Design the upper closure of a car's steering servo, which also mounts it and holds the tops of its shafts. Positions are from the body's centre, z from the servo's base.

- Joint with the case at z 22.6, body 40 x 20. The case's eight-sided rim, 37.54 x 17.54, rises inside to z 25.8. A ring of 0.6 cord seals the joint.
- Gears fill the width to 17.1 and reach z 33.2.
- Output at x -10: bearing 13 x 3.5 from z 33.4, carrying up to 590 N sideways; above it a Ø6 shaft with an O-ring of 0.8 cord. The steering arm sits on the shaft's spline, from z 38.6 to 42.5.
- Gear pins end at z 35.8, at x 0.75 and 9.75, in bushes of Ø4.5 x 1.7 that stand 0.2 below the ceiling at z 33.5.
- Four M2 screws come from below at (±17.8, ±7.8) and end at z 26.6.
- Mounting: M3 screws in rubber grommets, 48 x 10 pattern, face at most 31 above the base.
- Mud and spray. 1,500 a year.

The bearing seat and two bush seats must line up with the case below, so all are milled in one clamping from the joint side, in 6061-T6, then anodised.

The bearing sits in a 12.99 mm seat, a light press. Only 0.6 mm of roof remains over its outer ring. The shaft ring's gland reaches z 37.8, above the flat top at 37.5, so a boss 1 mm high closes it.

Toward the plus end, a pocket thins the roof to 1.5 mm to save mass. A spine 6.6 mm wide stays in its middle and ties both bush seats to the bearing seat, with about 1 mm of metal beside each bush.

The tabs are 2.5 mm thick, with their underside at z 27.5 and 3.2 mm root radii against the body. Their Ø4.5 holes open endwards through 3 mm mouths, so grommets slide in. The M2 threads are blind, which keeps water out, and the screws engage 4 mm, twice their diameter.

CAD program (CadQuery, mm):

```python
"""Top cover."""

from math import radians, sqrt, tan
import cadquery as cq

BODY_L, BODY_W, BODY_H = 40, 20, 37.5  # fits the standard 40 x 20 servo bay
BODY_R, TOP_CHAMFER = 2, 1.6
BOSS_D, BOSS_H, BOSS_CHAMFER = 11.2, 1, 0.5
TAB_SPAN, TAB_W, TAB_R = 54, 18.5, 2.2
TAB_Z, TAB_T, TAB_ROOT_R = 27.5, 2.5, 3.2
MOUNT_PITCH_X, MOUNT_PITCH_Y, MOUNT_D = 48, 10, 4.5  # standard servo pattern, for grommets and M3 screws
MOUTH_W, MOUTH_BLEND, MOUTH_R = 3, 1.5, 0.5
HIGH_JOINT = 22.6
PINION2_COUNT = 10
WHEEL3_MODULE, WHEEL3_COUNT = 0.4, 35
PINION3_COUNT = 10
OUTPUT_MODULE, OUTPUT_COUNT = 0.5, 33
OUTPUT_X = -10
CENTRE_X = OUTPUT_X + OUTPUT_MODULE * (OUTPUT_COUNT + PINION3_COUNT) / 2
MOTOR_X = CENTRE_X + WHEEL3_MODULE * (WHEEL3_COUNT + PINION2_COUNT) / 2
WHEEL1_T, WHEEL2_T, WHEEL3_T, OUTPUT_T = 1, 1.2, 2.2, 4.5  # face widths
GAP, END_PLAY = 0.2, 0.1  # between wheels, and along the pins
PRESS = 0.02
DECK = 23.5
WHEEL1_Z = DECK + GAP
WHEEL2_Z = WHEEL1_Z + WHEEL1_T + GAP
OUTPUT_Z = WHEEL2_Z + WHEEL2_T + GAP
WHEEL3_Z = OUTPUT_Z + OUTPUT_T + GAP
TRAIN_TOP = WHEEL3_Z + WHEEL3_T
CENTRE_PIN_L = 13.8
BUSH_D = 4.5
BUSH_L = 1.7
BUSH_SEAT = BUSH_L - GAP
PIN_TOP = DECK - BUSH_SEAT + CENTRE_PIN_L
# 618/6, static rating 440 N; 290 N from the teeth at stall
UPPER_BEARING_D, UPPER_BEARING_W = 13, 3.5
UPPER_BEARING_INNER, UPPER_BEARING_OUTER = 8, 11  # the rings' facing diameters
UPPER_SEAT_D = UPPER_BEARING_D - PRESS / 2  # N7 seat
UPPER_RELIEF_D = (UPPER_BEARING_INNER + UPPER_BEARING_OUTER) / 2
RELIEF_H = 0.15  # in a seat's floor, which touches the outer ring only
UPPER_BEARING_Z = TRAIN_TOP + GAP
WALL = 1.2
ROOM_R = 3.2
CEILING = TRAIN_TOP + END_PLAY + GAP
ROOF_T, SPINE_W, POCKET_R, POCKET_X = 1.5, 6.6, 2.6, -4.2
SHAFT_HOLE, PIN_RELIEF_D, PIN_RELIEF_H = 6.2, 4, 0.15  # the relief is the reamer's pilot, and its step the bush's shoulder
CASE_SCREW_D = 2
SCREW_X, SCREW_Y, SCREW_TAP_DRILL = 17.8, 7.8, 1.6  # outside the joint rings
SCREW_THREAD_L, SCREW_HOLE_L = 5.2, 6.2
SCREW_PLACES = [(sx * SCREW_X, sy * SCREW_Y) for sx, sy in ((1, 1), (-1, 1), (-1, -1), (1, -1))]
REBATE_W = 0.72
REBATE_H = 0.48
SHAFT_GLAND_D = 7.35
SHAFT_GLAND_H = 0.9


def at(z):
    return cq.Workplane("XY", origin=(0, 0, z))


def rounded(corners):
    """A polygon through (x, y, corner radius)."""
    points = [(x, y) for x, y, _ in corners]
    sketch = cq.Sketch().polygon(points + points[:1])
    for x, y, radius in corners:
        sketch = sketch.reset().vertices(cq.selectors.NearestToPointSelector((x, y, 0))).fillet(radius)
    return sketch.reset()


def room_corners(grow=0):
    """The eight-sided room inside the walls, anticlockwise from the motor end; its slopes pass the case screws."""
    y = BODY_W / 2 - WALL + grow
    hub, half = (BODY_L - BODY_W) / 2, y * tan(radians(22.5))
    points = [(hub + y, -half), (hub + y, half), (hub + half, y), (-hub - half, y)]
    return [(s * px, s * py, ROOM_R + grow) for s in (1, -1) for px, py in points]


def room(grow=0):
    return rounded(room_corners(grow))


def tabs():
    """Both tabs, with the four open mounting slots."""
    end, side = TAB_SPAN / 2, TAB_W / 2

    # root fillet, tangent to the body's rounded corner and the tab's side
    corner_x, corner_y = BODY_L / 2 - BODY_R, BODY_W / 2 - BODY_R
    reach = BODY_R + TAB_ROOT_R
    root_dy = side + TAB_ROOT_R - corner_y
    root_dx = sqrt(reach**2 - root_dy**2)
    root = (corner_x + root_dx * BODY_R / reach, corner_y + root_dy * BODY_R / reach)

    # blends between the mounting hole and its mouth
    hole_x, hole_y, hole_r = MOUNT_PITCH_X / 2, MOUNT_PITCH_Y / 2, MOUNT_D / 2
    mouth = MOUTH_W / 2
    blend_dy = mouth + MOUTH_BLEND
    blend_dx = sqrt((hole_r + MOUTH_BLEND) ** 2 - blend_dy**2)
    share = hole_r / (hole_r + MOUTH_BLEND)
    neck_x, neck_dy = hole_x + blend_dx * share, blend_dy * share

    quarter = (
        at(TAB_Z)
        .moveTo(corner_x, 0)
        .lineTo(corner_x, corner_y)
        .lineTo(*root)
        .radiusArc((corner_x + root_dx, side), -TAB_ROOT_R)
        .lineTo(end - TAB_R, side)
        .radiusArc((end, side - TAB_R), TAB_R)
        .lineTo(end, hole_y + mouth + MOUTH_R)
        .radiusArc((end - MOUTH_R, hole_y + mouth), MOUTH_R)
        .lineTo(hole_x + blend_dx, hole_y + mouth)
        .radiusArc((neck_x, hole_y + neck_dy), MOUTH_BLEND)
        .threePointArc((hole_x - hole_r, hole_y), (neck_x, hole_y - neck_dy))
        .radiusArc((hole_x + blend_dx, hole_y - mouth), MOUTH_BLEND)
        .lineTo(end - MOUTH_R, hole_y - mouth)
        .radiusArc((end, hole_y - mouth - MOUTH_R), MOUTH_R)
        .lineTo(end, 0)
        .close()
        .extrude(TAB_T)
    )
    return quarter.mirror("XZ", union=True).mirror("YZ", union=True)


def roof_pocket():
    """Lightens the cover round the spine that holds the two bushes."""
    corners, wall_y, half = room_corners(), BODY_W / 2 - WALL, SPINE_W / 2
    side = [(POCKET_X, wall_y, POCKET_R), (POCKET_X, half, POCKET_R), (MOTOR_X + half, half, half - GAP)]
    return rounded(corners[:3] + side + [(x, -y, r) for x, y, r in side[::-1]] + corners[7:])


def lead_in(x, d):
    """The cone at the mouth of a seat."""
    return cq.Solid.makeCone(d / 2 + GAP, d / 2, GAP, pnt=cq.Vector(x, 0, CEILING))


cover = (
    at(HIGH_JOINT)
    .rect(BODY_L, BODY_W)
    .extrude(BODY_H - HIGH_JOINT)
    .edges("|Z")
    .fillet(BODY_R)
    .faces(">Z")
    .edges()
    .chamfer(TOP_CHAMFER)
)
boss = at(BODY_H).center(OUTPUT_X, 0).circle(BOSS_D / 2).extrude(BOSS_H).faces(">Z").edges().chamfer(BOSS_CHAMFER)
cover = cover.union(boss).union(tabs())

# rebate for the joint ring, gear room and roof pocket
for outline, top in ((room(REBATE_W), HIGH_JOINT + REBATE_H), (room(), CEILING), (roof_pocket(), BODY_H - ROOF_T)):
    cover = cover.cut(at(HIGH_JOINT).placeSketch(outline).extrude(top - HIGH_JOINT))

# bearing seat with its relief, gland of the shaft ring and shaft hole
seat_top = UPPER_BEARING_Z + UPPER_BEARING_W
cover = cover.cut(lead_in(OUTPUT_X, UPPER_SEAT_D))
for d, top in (
    (UPPER_SEAT_D, seat_top),
    (UPPER_RELIEF_D, seat_top + RELIEF_H),
    (SHAFT_GLAND_D, seat_top + SHAFT_GLAND_H),
    (SHAFT_HOLE, BODY_H + BOSS_H),
):
    cover = cover.cut(at(CEILING).center(OUTPUT_X, 0).circle(d / 2).extrude(top - CEILING))

# bush seats
for x in (CENTRE_X, MOTOR_X):
    cover = cover.cut(lead_in(x, BUSH_D))
    for d, depth in ((BUSH_D, BUSH_SEAT), (PIN_RELIEF_D, PIN_TOP + PIN_RELIEF_H - CEILING)):
        cover = cover.cut(at(CEILING).center(x, 0).circle(d / 2).extrude(depth))

# blind M2 threads
for d, depth in ((CASE_SCREW_D, SCREW_THREAD_L), (SCREW_TAP_DRILL, SCREW_HOLE_L)):
    cover = cover.cut(at(HIGH_JOINT).pushPoints(SCREW_PLACES).circle(d / 2).extrude(depth))

result = cover
```
